We need the cross-member that joins both hip drives of a walking exoskeleton to its back plate, 100 a year. Measured from the midline, the hip axis and the back plate's rear face, two 20 mm guide rods a side run crosswise at heights 45 and 103, 26.6 mm behind the plate, in bushes 15 mm long: 22 mm outside diameter at 57 to 72 mm out, 23 mm at 103 to 118. A 14 mm lead-screw nut sits between them at height 74. The slides close in to 118 mm from the midline, and the rods' cross pins stop against a face at 55 mm. M6 screws hold the plate at 62 and 110 mm out, heights 61 and 87; spine rails 12.7 x 50.8 mm stand on top at height 119, 91 mm out, each on one M6 screw 40 mm behind the plate. Two M3 screws hold the rear cover to the beam's rear face, 48 mm out at height 108. Each hip puts in 102 N m, or 1.76 kN a rod.

The rods need stiff, aligned supports, while the rest only has to tie them together. I mill the beam from 7075-T6, 236 x 90 x 50.8 mm, with three pockets from the front. They leave four walls 17 mm thick, 3.5 mm flanges above and below and a 4.8 mm rear skin.

Each wall gives a 15 mm bush seat and a 2 mm shoulder. The inner shoulder is 0.75 mm high and stops its bush. The outer one is only 0.25 mm high, about what the chamfer of a wrapped bush takes away, so that bush must be pressed in flush with a stepped mandrel, whose collar lands on the beam's end. Both bores are cut in line from the beam's end. The outer passage is 22.5 mm, which lets the 22 mm inner bush go in the same way. The nut seats in the outer wall.

The M6 threads for the back plate lie in the walls, where there is depth for 10.5 mm of thread. Holes of 11 mm in the lower flange let the rail screws and their key in from below. The screws' button heads are up to 10.5 mm wide, so holes of 10.5 mm would leave them no clearance and they might stick; these leave at least 0.5 mm. The screws go in before the guide rods, which then leave room for the key alone. The beam is anodised.

The part in CadQuery (millimetres):

```python
"""Pelvis beam. X runs across from the midline, Y up from the hip axis, Z backward from the back plate's rear face.
In the names of the constants, Y is backward from the hip axis and Z is up."""

import cadquery as cq

PITCH = {3: 0.5, 4: 0.7, 5: 0.8, 6: 1, 8: 1.25}
CLEAR = {3: 3.4, 4: 4.5, 5: 5.5, 6: 6.6, 8: 9}
LEAD_IN = 0.4
BACK_Y, BACK_T = 120, 3.42
DECK = BACK_Y + BACK_T  # rear face of the back plate
BEAM_HALF, BEAM_Z, RAIL_DEPTH = 118, (29, 119), 50.8
BEAM_WALLS = ((55, 72), (101, 118))
GUIDE_Y, GUIDE_ROWS, WIDTH_SCREW_Z = 150, (45, 103), 74
GUIDE_D = 20
BUSH_SEATS, BUSH_L = (22, 23), 15  # the inner bush passes the outer one's seat
BUSH_PASSAGES = ((GUIDE_D + 0.5, BEAM_WALLS[0][0] - 6), (BUSH_SEATS[0] + 0.5, BEAM_WALLS[0][1]))  # behind each seat's shoulder: diameter and end
WIDTH_NUT_D = 14
BEAM_SCREWS = [(x, z) for x in (-110, -62, 62, 110) for z in (61, 87)]
RAIL_X = 91
RAIL_BOLT_Y = 163.5
BEAM_WELLS = [(-48, 108), (48, 108)]


def side(s, x):
    """Workplane at s * x that looks outward along X; its local coordinates are (s * Y, Z)."""
    return cq.Workplane(cq.Plane(origin=(s * x, 0, 0), xDir=(0, s, 0), normal=(s, 0, 0)))


def make_pelvis_beam():
    (inner, outer), (low, high), y = BEAM_WALLS, BEAM_Z, GUIDE_Y - DECK
    middle, height = (low + high) / 2, high - low
    pocket_x = (inner[1] + outer[0]) / 2

    pockets = (
        cq.Workplane(origin=(0, middle, 0))
        .rect(2 * inner[0], height - 7)
        .pushPoints([(-pocket_x, 0), (pocket_x, 0)])
        .rect(outer[0] - inner[1], height - 7)
        .extrude(RAIL_DEPTH - 4.8)
        .edges("|Z")
        .fillet(5)
    )
    beam = (
        cq.Workplane(origin=(0, middle, 0))
        .box(2 * BEAM_HALF, height, RAIL_DEPTH, centered=(True, True, False))
        .edges("|Z")
        .fillet(2)
        .cut(pockets)
    )

    for s in (-1, 1):
        for (_, far), d, (passage, end) in zip(BEAM_WALLS, BUSH_SEATS, BUSH_PASSAGES):
            mouths = [(s * z, y) for z in GUIDE_ROWS]
            beam = (
                beam.copyWorkplane(side(s, far))
                .pushPoints(mouths)
                .cskHole(d, d + 0.5, 90, depth=BUSH_L)
                .pushPoints(mouths)
                .hole(passage, far - end)
            )
        mouths = [(s * WIDTH_SCREW_Z, y)]
        beam = (
            beam.copyWorkplane(side(s, BEAM_HALF))
            .pushPoints(mouths)
            .hole(10, BEAM_HALF - inner[0])
            .pushPoints(mouths)
            .cskHole(WIDTH_NUT_D, WIDTH_NUT_D + 2 * LEAD_IN, 90, depth=BEAM_HALF - outer[0])
        )

    # Blind tapped holes, drilled three pitches deeper.
    screws = cq.Workplane().pushPoints(BEAM_SCREWS)
    beam = beam.cut(screws.circle(6 / 2).extrude(10.5))
    tap_drills = cq.Workplane().pushPoints(BEAM_SCREWS)
    beam = beam.cut(tap_drills.circle((6 - PITCH[6]) / 2).extrude(10.5 + 3 * PITCH[6]))

    wells = cq.Workplane(origin=(0, 0, RAIL_DEPTH)).pushPoints(BEAM_WELLS).circle(3 / 2).extrude(-5)
    beam = beam.cut(wells)

    rail_bolts = [(s * RAIL_X, RAIL_BOLT_Y - DECK) for s in (-1, 1)]
    beam = beam.cut(cq.Workplane("XZ", origin=(0, high, 0)).pushPoints(rail_bolts).circle(CLEAR[6] / 2).extrude(4))
    # for the rail screws, whose heads are up to 10.5 wide, and their key
    beam = beam.cut(cq.Workplane("XZ", origin=(0, low, 0)).pushPoints(rail_bolts).circle(11 / 2).extrude(-4))
    return beam


result = make_pelvis_beam()
```
